Twelve screws fasten a robot's lower arm to its shoulder drive. They sit in wells of 31 mm on a 130 mm circle, sunk in the flat floor of a round pocket, with their heads 0.5 mm below it. Make the cover that keeps dust and weld spatter out of these wells and off the grease plug at the centre. The pocket is 176 mm across at its floor, which has four M3 threads, 7 mm deep, on a 156 mm circle. The cover moves with the arm, carries nothing and comes off for service; 300 a year.

The wells reach out to a radius of 80.5 mm, so the cover must be larger than 161 mm and still drop into a 176 mm pocket. A disc of 170 mm overlaps the wells by 4.5 mm and leaves 3 mm all round.

The screw heads lie below the floor, so the disc can be flat. I cut it on the laser from 3 mm 5052-H32, which is light and takes paint. The thickness is set by the countersunk M3 heads: they go 1.9 mm deep, so they finish flush with metal left beneath. Four holes are drilled and countersunk in a jig. There is no gasket, as the cover only has to keep dirt off.

The part in CadQuery (millimetres):

```python
"""J2 lid."""

import cadquery as cq

CLEAR = {3: 3.4, 4: 4.5, 5: 5.5, 6: 6.6, 8: 9, 10: 11, 12: 13.5}


def countersunk(face, size):
    return face.cskHole(CLEAR[size], round(2.24 * size + 0.05, 1), 90)


J2_FLOOR_D = 172
LID_T = 3

piece = cq.Workplane("XY").circle((J2_FLOOR_D - 2) / 2).extrude(LID_T)
J2_LID_BOLTS = piece.faces(">Z").workplane().polarArray(156 / 2, 0, 360, 4)

result = countersunk(J2_LID_BOLTS, 3)
```
